Design the housing of a 92 mm fan for a server cooler. Datum: the axis at the outlet face, z towards the inlet.

It has to fit the standard pattern: 92 mm square, holes for 4.2 mm rivets on an 82.5 mm square. A guard is riveted on the inlet side and a sheet shroud on the outlet side. Depth is limited to 30 mm.

The impeller turns at 5,000 rpm, 43 mm in radius, with blades from z = 7 to 22 and seven of them. The motor's rotor is 33 mm across and begins at z = 8. Its fixed bearing tube is 8 mm thick with a flat 3.4 mm from the axis, and runs down to z = 0.45, where a circlip that needs a 15 mm circle holds it. The motor's fixed board and winding begin at z = 6; they leave a 13.2 mm hole round the tube up to z = 10, where a shoulder rests on the tube's seat. Torque is 13 mN m. Four 1 mm leads leave the motor 14.5 mm from the axis and pass the rim at one side. Air reaches 35 °C. We need 30,000 a year, flame retardant.

A stiff, flame-retardant moulding is wanted, because the blades run close to the wall: PBT-GF30 V0. The mould has two plates, and a slide at each corner shapes the space between the flanges.

The frame is 25.5 mm deep. The bore is 44 mm in radius near the outlet, so the blades have 1.0 to 1.2 mm up to z = 15; from there it opens into the inlet mouth. The flanges are about 4 mm thick, and their corners are cored from the outer faces to keep the walls even. Beside the lead slit the outlet face has two small pockets, the inlet face only one: a second, at x = -43.1 and y = -24, would come within 0.01 mm of the mouth, so the wall between them would run out to nothing and wouldn't fill. The inlet flange is solid there, about 4.5 mm thick.

Four struts, 4.5 mm wide, carry the motor plate. With seven blades, only one blade passes a strut at a time.

The bearing tube is bonded in a seat with 0.05 mm of room. Its flat carries the torque, and a recess below takes the circlip. A window in the motor plate at the root of one strut lets the leads out, and a slit in the outlet flange holds them at the rim.

The model, in CadQuery:

```python
"""Fan frame."""

import math
import cadquery as cq

FAN_S = 92
FAN_T = 25.5
FAN_R = 4.5
FLANGE_T = 4.2
FAN_PITCH, FAN_HOLE = 82.5, 4.3
BORE_R, MOUTH_R, WAIST_R, RIM, RECESS = 44, 47.6, 45.8, 1.7, 2.1
SLIT_Y, SLIT_W, SLIT_DEEP, EJECTOR = -28, 2.4, 4.5, (34, 41)
STRUTS, STRUT_W, STRUT_H, STRUT_ANGLE = 4, 4.5, 3.5, 213
TUBE_D = 8
TUBE_FLAT = 3.4
TUBE_ZS = (2, 10)
GLUE = 0.05
CLIP_ROOM = 15
LEAD_R = 14.5  # where the leads pass the motor plate
HUB_D = 38
FAN_HOLES = [(x * FAN_PITCH / 2, y * FAN_PITCH / 2) for y in (1, -1) for x in (-1, 1)]
CORNERS = [(-1, -1), (1, -1), (1, 1), (-1, 1)]


def fan_body():
    """The fan frame's outside: two flanges and the waisted barrel between them."""
    body = cq.Workplane("XY").rect(FAN_S, FAN_S).extrude(FAN_T).edges("|Z").fillet(FAN_R)
    waist = (  # the flanges thin outward, for the slides' draft
        cq.Workplane("XZ")
        .polyline([(WAIST_R, FAN_T / 2), (47.3, FLANGE_T + 0.3), (66, FLANGE_T - 0.2), (66, FAN_T - FLANGE_T + 0.2), (48.6, FAN_T - FLANGE_T - 0.3)])
        .close()
        .revolve(360, (0, 0, 0), (0, 1, 0))
    )
    return body.cut(waist)


duct_profile = (
    cq.Sketch()
    .polygon([(0, 0), (BORE_R + 0.6, 0), (BORE_R, STRUT_H), (BORE_R + 0.2, 17), (MOUTH_R, FAN_T), (0, FAN_T), (0, 0)])
    .vertices(cq.selectors.NearestToPointSelector((BORE_R + 0.2, 17, 0)))
    .fillet(8)
)
duct = (
    cq.Workplane("XZ")
    .placeSketch(duct_profile)
    .revolve(360, (0, 0, 0), (0, 1, 0))
    .intersect(
        cq.Workplane("XY", origin=(0, 0, FAN_T)).rect(FAN_S - 2, FAN_S - 2).extrude(-FAN_T, taper=0.7)
    )
)
frame = fan_body().cut(duct)

# cored corners
core_profile = (
    cq.Sketch()
    .rect(FAN_S - 2 * RIM, FAN_S - 2 * RIM)
    .vertices()
    .fillet(FAN_R - RIM)
    .reset()
    .circle(MOUTH_R + RIM, mode="s")
    .rect(FAN_S, FAN_S / 2 + 3, mode="s")
    .rect(FAN_S / 2 + 3, FAN_S, mode="s")
    .push(FAN_HOLES)
    .circle(4.2, mode="s")
    .reset()
    .push([(-FAN_S / 2, SLIT_Y)])
    .rect(2 * SLIT_DEEP + 2, 18, mode="s")
    .reset()
)
cores = cq.Workplane("XY").placeSketch(core_profile).extrude(RECESS)
slit_cores = (
    cq.Workplane("XY", origin=(RIM + 1.2 - FAN_S / 2, SLIT_Y, 0))
    .rarray(1, SLIT_W + 5.6, 1, 2)
    .rect(2.4, 3.4)
    .extrude(RECESS)
    .edges("|Z")
    .fillet(0.4)
)
for z, pockets in ((0, slit_cores), (FAN_T - RECESS, slit_cores.solids("<Y"))):  # the mouth leaves no wall for the other
    frame = frame.cut(cores.translate((0, 0, z))).cut(pockets.translate((0, 0, z)))

marks = [(x * a, y * b) for a, b in (EJECTOR, EJECTOR[::-1]) for x, y in CORNERS]
frame = frame.cut(  # ejector marks
    cq.Workplane("XY", origin=(0, 0, FAN_T - RECESS - 0.15))
    .pushPoints([at for at in marks if math.dist(at, (-FAN_S / 2, SLIT_Y)) > 10])
    .circle(2.2)
    .extrude(0.3)
)
frame = frame.cut(cq.Workplane("XY").pushPoints(FAN_HOLES).circle(FAN_HOLE / 2).extrude(FAN_T))

for face, way in ((0, 1), (FAN_T, -1)):  # slits for the leads
    frame = frame.cut(
        cq.Workplane("XY", origin=(-FAN_S / 2, SLIT_Y, face))
        .slot2D(2 * SLIT_DEEP, SLIT_W)
        .extrude(way * (FLANGE_T + 0.5), taper=1)
    )

# motor plate and struts
plate = cq.Workplane("XY", origin=(0, 0, STRUT_H)).circle(HUB_D / 2).extrude(-STRUT_H, taper=3)
strut = (
    cq.Workplane("XY", origin=(0, 0, STRUT_H))
    .rect(BORE_R + 1, STRUT_W, centered=(False, True))
    .extrude(-STRUT_H, taper=3)
)
for i in range(STRUTS):
    plate = plate.union(strut.rotate((0, 0, 0), (0, 0, 1), STRUT_ANGLE + i * 360 / STRUTS))
frame = frame.union(plate)

frame = frame.union(
    cq.Workplane(obj=cq.Solid.makeCone(TUBE_D / 2 + 2.2, TUBE_D / 2 + 2, TUBE_ZS[1] - STRUT_H, cq.Vector(0, 0, STRUT_H)))
)
tube_r, flat_x = TUBE_D / 2 + GLUE, TUBE_FLAT + GLUE
flat_y = math.sqrt(tube_r**2 - flat_x**2)
frame = frame.cut(
    cq.Workplane("XY", origin=(0, 0, TUBE_ZS[0]))
    .moveTo(flat_x, flat_y)
    .threePointArc((-tube_r, 0), (flat_x, -flat_y))
    .close()
    .extrude(TUBE_ZS[1])
)
frame = frame.cut(cq.Workplane(obj=cq.Solid.makeCone(CLIP_ROOM / 2 + 0.1, CLIP_ROOM / 2, TUBE_ZS[0])))

# window for the leads
window = (
    cq.Workplane("XY", origin=(LEAD_R, 0, 0))
    .placeSketch(cq.Sketch().rect(3, 6).vertices().fillet(1))
    .extrude(STRUT_H, taper=3)
    .rotate((0, 0, 0), (0, 0, 1), STRUT_ANGLE)
)
frame = frame.cut(window)

result = frame
```
